One side arm holds the whole tilting head of a camera gimbal by the output of its tilt servo. Taking the tilt axis and the arm's inner face as datum, the seat is a flat block with screw holes for 2 mm screws 5.7 mm behind the axis, 14.7 and 19.0 mm below it, and a tapered socket round the upper one, drawn 4.7 x 5.1 mm and 1.2 mm deep, which prints at least 0.1 mm narrower than drawn; the pan servo's case passes 21.9 mm below. The servo's 4.8 mm spline ends 0.5 mm beyond the inner face and is tapped M2.5, and its nylon horn has a 7 mm hub and a 1.5 mm thick arm, 5.3 mm wide, whose top lies 1.4 mm beyond the face. Expect 0.18 N m at stall, or 6 N in any direction, 15 mm from the axis and 14 mm inboard. Yearly need: 200.

The load bends and twists the arm, so it is a flat PLA print, laid on its outer face with the layers running along the crank. It is 4 mm thick and 6 mm wide, with a 9.2 mm boss round the tilt axis.

- Stall in the plain section gives 180 N mm / (4 x 6² / 6) = 7.5 MPa. The weakest place is the knee beside the horn's pocket, estimated at 21 MPa of 45 and still to be tested.
- The pocket is 1.4 mm deep, which leaves 2.6 mm under the shaft screw's head. The horn is clipped at 8.5 mm and lies along the crank, where there is width for it. Epoxy fills 0.1 mm round it.
- A key of 4.6 x 5 x 1 mm, tapered 12°, centres and clocks the foot, so the two screws in 2.3 mm holes need only clamp.
- The foot ends 21.5 mm below the axis, 0.4 mm above the pan servo.

The model, in CadQuery:

```python
"""Arm. Its origin is on the tilt axis, in the face toward the servo; y is up."""

import math
import cadquery as cq

BOND = 0.1  # line of epoxy
LEAD_IN = 0.3
EDGE = 0.4  # chamfer of printed edges
TOWER_TOP = 11
SPLINE_H = 3
HORN_D = 7
HORN_WEB = 0.9
HORN_EDGE = 0.5
HORN_GAP = 0.5  # over the servo's tower
HORN_H = SPLINE_H - HORN_GAP + HORN_WEB
HORN_ARM_W, HORN_TAPER = 5.3, 4  # width at the axis, degrees a side
TILT_HORN_REACH = 8.5  # from the axis to where the horn's arm is clipped
TAPPER_CLEAR = 2.3
SHAFT_SCREW_CLEAR = 2.7
HUB_SCREW_Z, FOOT_SCREW_Z, FOOT_Z = 2.5, -1.8, -4.3  # the foot passes over the pan servo's case
ARM_X, ARM_T, ARM_W, ARM_BOSS_D = 12.7, 4, 6, 9.2
KNEE_FRONT_Z, KNEE_BACK_Z, KNEE_R = 6, 9.3, 2
KEY_W, KEY_L, KEY_H, KEY_R, KEY_TAPER = 4.6, 5, 1, 0.6, 12  # tapered all round: it centres and clocks the arm on its seat
TILT_Y, TILT_Z = -5.7, 17.2
TILT_EAR_X = -0.8
TILT_HORN_Z = TILT_EAR_X + TOWER_TOP + HORN_GAP - ARM_X  # the horn's underside, from the arm's inner face
TILT_HORN_ANGLE = math.degrees(math.atan2(TILT_Z - (KNEE_FRONT_Z + KNEE_BACK_Z) / 2, TILT_Y))  # its arm lies along the crank


def polar(radius, degrees):
    return radius * math.cos(math.radians(degrees)), radius * math.sin(math.radians(degrees))


def horn_outline(reach, play=0):
    """Hub and arm of a horn; the arm points to -x."""
    root = HORN_ARM_W / 2 + play
    tip = root - reach * math.tan(math.radians(HORN_TAPER))
    return (
        cq.Sketch()
        .circle(HORN_D / 2 + play)
        .polygon([(0, -root), (0, root), (-reach - play, tip), (-reach - play, -tip), (0, -root)])
        .clean()
    )


def horn_pocket(reach):
    """The room for a horn and its epoxy, from the horn's underside to its top."""
    return (
        cq.Workplane("XY")
        .placeSketch(horn_outline(reach, BOND))
        .extrude(HORN_H)
        .faces(">Z")
        .edges()
        .chamfer(HORN_EDGE)
    )


ARM_HOLES = [(-TILT_Y, z - TILT_Z) for z in (HUB_SCREW_Z, FOOT_SCREW_Z)]
TILT_HORN = cq.Location((0, 0, TILT_HORN_Z), (0, 0, 1), TILT_HORN_ANGLE)  # in the arm


def tangent(knee, side):
    """Where the straight edge from a knee meets the boss."""
    return polar(ARM_BOSS_D / 2, math.degrees(math.atan2(knee[1], knee[0]) + side * math.acos(ARM_BOSS_D / 2 / math.hypot(*knee))))


front, back = (-TILT_Y - ARM_W / 2, KNEE_FRONT_Z - TILT_Z), (-TILT_Y + ARM_W / 2, KNEE_BACK_Z - TILT_Z)
toe = FOOT_Z - TILT_Z
heel = toe + ARM_W / 2

arm = (
    cq.Workplane("XY")
    .moveTo(back[0], heel)
    .lineTo(*back)
    .lineTo(*tangent(back, 1))
    .threePointArc((0, ARM_BOSS_D / 2), tangent(front, -1))
    .lineTo(*front)
    .lineTo(front[0], heel)
    .threePointArc((-TILT_Y, toe), (back[0], heel))
    .close()
    .extrude(ARM_T)
    .edges(
        cq.selectors.NearestToPointSelector((*front, ARM_T / 2))
        + cq.selectors.NearestToPointSelector((*back, ARM_T / 2))
    )
    .fillet(KNEE_R)
    .faces(">Z")
    .edges()
    .chamfer(EDGE)
)

arm = arm.cut(cq.Workplane(obj=horn_pocket(TILT_HORN_REACH).val().moved(TILT_HORN)))
arm = arm.newObject(arm.faces("<Z").val().innerWires()[0].Edges()).chamfer(LEAD_IN)

key = (
    cq.Workplane("XY")
    .pushPoints(ARM_HOLES[:1])
    .placeSketch(cq.Sketch().rect(KEY_W, KEY_L).vertices().fillet(KEY_R))
    .extrude(-KEY_H, taper=KEY_TAPER)
)

result = (
    arm.union(key)
    .faces(">Z")
    .workplane(origin=(0, 0, 0))
    .hole(SHAFT_SCREW_CLEAR)
    .pushPoints(ARM_HOLES)
    .hole(TAPPER_CLEAR)
)
```
